On the lead side of a motor's core, this piece insulates the tooth ends and carries a sensor board. Heights are from the core's end face. The 24 teeth have stems 3.8 mm wide, at 7.5° and every 15° on; slot liners 0.15 mm thick stand 0.5 mm proud beside them. Six key holes, 1.2 mm wide and 1.5 mm long along the radius, lie on teeth at a 40.1 mm radius, from 7.5° every 60°. The board is a ring, 62.6 to 81.4 mm in diameter, with its underside at 5.8 mm. Three sensors hang 3 mm below it at 90, 150 and 210° on a 32.3 mm radius; each is 1.5 mm thick and 4.1 mm wide, with 0.7 mm bevels facing the axis, and must be placed within about 0.1 mm. A thermistor bead, 3 mm wide and 1.1 mm thick, hangs under the board at 241° on a 39.4 mm radius, with its foot at 2.3 mm. The 0.78 mm wire is wound over the teeth, and the winding reaches 110 °C. Everything must stay between 62 and 82.2 mm in diameter. Volume: 5,000 a year.

Hot wire and fine detail point to injection-moulded PPS with 40% glass. Everything draws along the axis, so the mould needs no slides; the upright walls have 0.5° of draft.

Each tooth end gets a half-round finger of 2.05 mm radius, flush with the liners, so no wire bends over a steel edge. Guards 3 mm high keep the end turns out of the bore, and a ring stands behind the coils. Six 1.1 mm pegs locate the cap in the key holes.

Eight outer posts and nine raised guards reach 5.8 mm and seat both edges of the board. Six of those guards form three forks. They hold the sensors by their sides and bevels, with 0.06 mm a side at the foot and a wider mouth, and so place the board as well.

The two gates sit in pockets 0.5 mm deep, so a trimmed stub stays inside the 81.75 mm outline.

The part in CadQuery (millimetres):

```python
"""Front cap."""

import math
import cadquery as cq

TEETH = 24
TOOTH_PITCH = 360 / TEETH
STEM_W = 3.8
TIP_BACK = 31.9  # from the axis along a tooth, to the back of its tip
KEY_HOLES, KEY_HOLE_W, KEY_R = 6, 1.2, 40.1  # in the roots of teeth, for the stacking pins and then the caps' pegs
LINER_T = 0.15
LINER_CUFF = 0.5  # past each end of the stack, into the caps
CAP_D, CAP_BORE_D = 81.75, 80  # the ring behind the coils
CAP_H = 3  # of the ring and the guards
CAP_DRAFT = 0.5  # degrees
CAP_WALL = (CAP_D - CAP_BORE_D) / 2
CAP_PLAY = 0.05  # a side, at the liners, the pegs and the latches
REBATE = LINER_CUFF + 0.1  # takes the liners' cuffs
FORMER_R = STEM_W / 2 + LINER_T  # the half-round back of a finger, flush with the liners
FORMER_Z = 0.15  # its centre over the stack
GUARD_AT, GUARD_T, GUARD_W = 32.15, 0.9, 5.7  # keeps the end turns from the bore
PEG_L, PEG_LEAD_IN = 1.5, 0.3
POSTS, POST_AT, POST_T, POST_W = 8, 40.25, 1.1, 3  # over slots, to carry the board's outer edge
FIRST_POST_ANGLE = 30  # keeps the posts off the gates' pockets and the thermistor
INNER_POST_ANGLES = (22.5, 262.5, 322.5)  # these guards, and those beside the latches, rise to its inner edge
FORK_LEAD_IN = 0.4
GATE_ANGLES = (90, 270)  # over two slots
GATE_POCKET_W, GATE_POCKET_DEPTH = 2.3, 0.5  # keeps a gate's stub inside the ring's outline
GATE_AT = CAP_D / 2 - GATE_POCKET_DEPTH
GATE_PAD_W = 3  # stands between two coils, and keeps the ring's wall behind a pocket
GATE_FLANK, GATE_FLARE = 45, 1  # degrees, and the length along the radius, of the sides of pad and pocket
BOARD_T = 1.2
BOARD_TOP = 7
BOARD_SEAT = BOARD_TOP - BOARD_T
HALL_ANGLES = (210, 150, 90)
HALL_R = 32.3
HALL_CASE = (1.5, 4.1, 3)  # TO-92S: thick, wide, high, with its leads in the middle plane
HALL_BEVEL = 0.7
HALL_FOOT = BOARD_SEAT - HALL_CASE[2]


def ring_of(part, radius, angles):
    """Copies of a part, moved out along +X and turned about the axis."""
    return cq.Workplane("XY").newObject(
        [part.val().translate(cq.Vector(radius, 0, 0)).rotate(cq.Vector(0, 0, 0), cq.Vector(0, 0, 1), angle) for angle in angles]
    )


def tooth_angles(count):
    """That many teeth, evenly spaced."""
    return [TOOTH_PITCH / 2 + k * 360 / count for k in range(count)]


def hall_case_outline():
    """A TO-92S case seen along its leads; its bevelled face looks at the rotor."""
    x, y = HALL_CASE[0] / 2, HALL_CASE[1] / 2
    points = [
        (-x, -y + HALL_BEVEL),
        (-x + HALL_BEVEL, -y),
        (x, -y),
        (x, y),
        (-x + HALL_BEVEL, y),
        (-x, y - HALL_BEVEL),
    ]
    return cq.Wire.makePolygon([cq.Vector(px, py, 0) for px, py in points], close=True)


def cap_finger():
    """Covers the end of the tooth along +X: a foot between the liners' cuffs, and a half-round former that overhangs them and carries the end turns."""
    foot = STEM_W / 2 - CAP_PLAY
    former = math.sqrt(FORMER_R**2 - (REBATE - FORMER_Z) ** 2)
    return (
        cq.Workplane("YZ", origin=(TIP_BACK, 0, 0))
        .moveTo(-foot, 0)
        .lineTo(foot, 0)
        .lineTo(foot, REBATE)
        .lineTo(former, REBATE)
        .threePointArc((0, FORMER_Z + FORMER_R), (-former, REBATE))
        .lineTo(-foot, REBATE)
        .close()
        .extrude(KEY_R + KEY_HOLE_W / 2 - TIP_BACK)
    )


def cap_upstand(at, thick, wide, height):
    """A drafted wall that stands across +X."""
    return cq.Workplane("XY", origin=(at, 0, REBATE)).rect(thick, wide).extrude(height - REBATE, taper=CAP_DRAFT)


def gate_outline(at, wide):
    """The narrow face stands across +X, and the sides flare outward."""
    flared = wide / 2 + GATE_FLARE / math.tan(math.radians(GATE_FLANK))
    return [(at, -wide / 2), (at + GATE_FLARE, -flared), (at + GATE_FLARE, flared), (at, wide / 2)]


def gate_pad():
    """A wedge as high as the ring, narrower at its top."""
    return (
        cq.Workplane("XY", origin=(0, 0, REBATE))
        .polyline(gate_outline(GATE_AT - CAP_WALL, GATE_PAD_W))
        .close()
        .extrude(CAP_H - REBATE, taper=CAP_DRAFT)
    )


def gate_pocket():
    """A wedge as high as the ring, wider at its top."""
    height = CAP_H - REBATE
    growth = height * math.tan(math.radians(CAP_DRAFT))
    top_w = GATE_POCKET_W + 2 * growth * math.tan(math.radians(GATE_FLANK / 2))
    return (
        cq.Workplane("XY", origin=(0, 0, REBATE))
        .polyline(gate_outline(GATE_AT, GATE_POCKET_W))
        .close()
        .workplane(offset=height)
        .polyline(gate_outline(GATE_AT - growth, top_w))
        .close()
        .loft()
    )


def make_rear_cap():
    """Insulates and rounds the ends of the teeth, and shuts the liners in. It is pegged to the stack, and its ring stands clear of the liners' cuffs"""
    inset = (CAP_H - REBATE) * math.tan(math.radians(CAP_DRAFT))
    ring = (
        cq.Workplane("XZ")
        .polyline(
            [
                (CAP_BORE_D / 2, REBATE),
                (CAP_D / 2, REBATE),
                (CAP_D / 2 - inset, CAP_H),
                (CAP_BORE_D / 2 + inset, CAP_H),
            ]
        )
        .close()
        .revolve(360, (0, 0, 0), (0, 1, 0))
    )
    peg = cq.Workplane("XY").circle(KEY_HOLE_W / 2 - CAP_PLAY).extrude(-PEG_L).faces("<Z").chamfer(PEG_LEAD_IN)
    guard = cap_upstand(GUARD_AT, GUARD_T, GUARD_W, CAP_H)
    return (
        ring.union(ring_of(cap_finger(), 0, tooth_angles(TEETH)))
        .union(ring_of(peg, KEY_R, tooth_angles(KEY_HOLES)))
        .union(ring_of(guard, 0, tooth_angles(TEETH)))
        .union(ring_of(gate_pad(), 0, GATE_ANGLES))
        .cut(cq.Workplane(obj=cq.Compound.makeCompound(ring_of(gate_pocket(), 0, GATE_ANGLES).vals())))
    )


def latch_seat():
    """The room of a latch between two posts, with a lead-in at its mouth."""
    sections = [
        hall_case_outline().offset2D(play, "intersection")[0].translate(cq.Vector(0, 0, z))
        for z, play in (
            (HALL_FOOT - FORK_LEAD_IN, CAP_PLAY),
            (BOARD_SEAT - FORK_LEAD_IN, 2 * CAP_PLAY),
            (BOARD_SEAT, FORK_LEAD_IN),
        )
    ]
    return cq.Workplane(obj=cq.Solid.makeLoft(sections, True))


def make_front_cap():
    """The rear cap's shape, with posts that seat the board. Three pairs of them are forks, which centre and clock the latches, and with them the board"""
    forks = [angle + way * TOOTH_PITCH / 2 for angle in HALL_ANGLES for way in (-1, 1)]
    post_angles = [FIRST_POST_ANGLE + k * 360 / POSTS for k in range(POSTS)]
    post = cap_upstand(POST_AT, POST_T, POST_W, BOARD_SEAT)
    inner_post = cap_upstand(GUARD_AT, GUARD_T, GUARD_W, BOARD_SEAT)
    return (
        make_rear_cap()
        .union(ring_of(post, 0, post_angles))
        .union(ring_of(inner_post, 0, [*forks, *INNER_POST_ANGLES]))
        .cut(cq.Workplane(obj=cq.Compound.makeCompound(ring_of(latch_seat(), HALL_R, HALL_ANGLES).vals())))
    )


result = make_front_cap()
```
